Four of these hold a robot's upper frame exactly 11.5 mm above its base plate. An M3 screw, 20 mm long, comes up through the 3 mm plate, runs through the part and clamps it against a threaded insert in the frame. A hand on the robot adds up to 25 N of pressure on each. All four must be equally long, as they also set a 0.4 mm gap at the overload stops between the drives and the frame. There is room for a 10 mm circle round the screw. Yearly need: 20.

What matters here is equal length. The part is made from acetal hexagon bar and is faced, drilled and parted in one chucking, so both ends come out square to the bore and every piece repeats the same 11.5 mm.

The bar is 6 mm across flats, and the bore of 3.2 mm clears the M3 screw by 0.2 mm. One end has a 0.3 mm lead-in. It goes toward the plate, where the screw enters.

At that end 31.2 − 11.3 = 19.9 mm² of plastic is left, so the hand load of 25 N adds only 1.3 MPa to the screw's clamping. The screw has 20 − 3 − 11.5 = 5.5 mm left for the insert. The part needs no thread of its own, because the screw passes through.

The model, in CadQuery:

```python
"""Spacer, drawn upside down: the frame's end lies at z = 0, and the plate's end, with the lead-in, is on top."""

import math

import cadquery as cq

SPACER_AF, SPACER_L, SPACER_BORE = 6, 11.5, 3.2
LEAD_IN = 0.3

spacer = (
    cq.Workplane("XY")
    .polygon(6, SPACER_AF / math.cos(math.pi / 6))
    .circle(SPACER_BORE / 2)
    .extrude(SPACER_L)
    .faces(">Z")
    .edges("%CIRCLE")
    .chamfer(LEAD_IN)
)

result = spacer
```
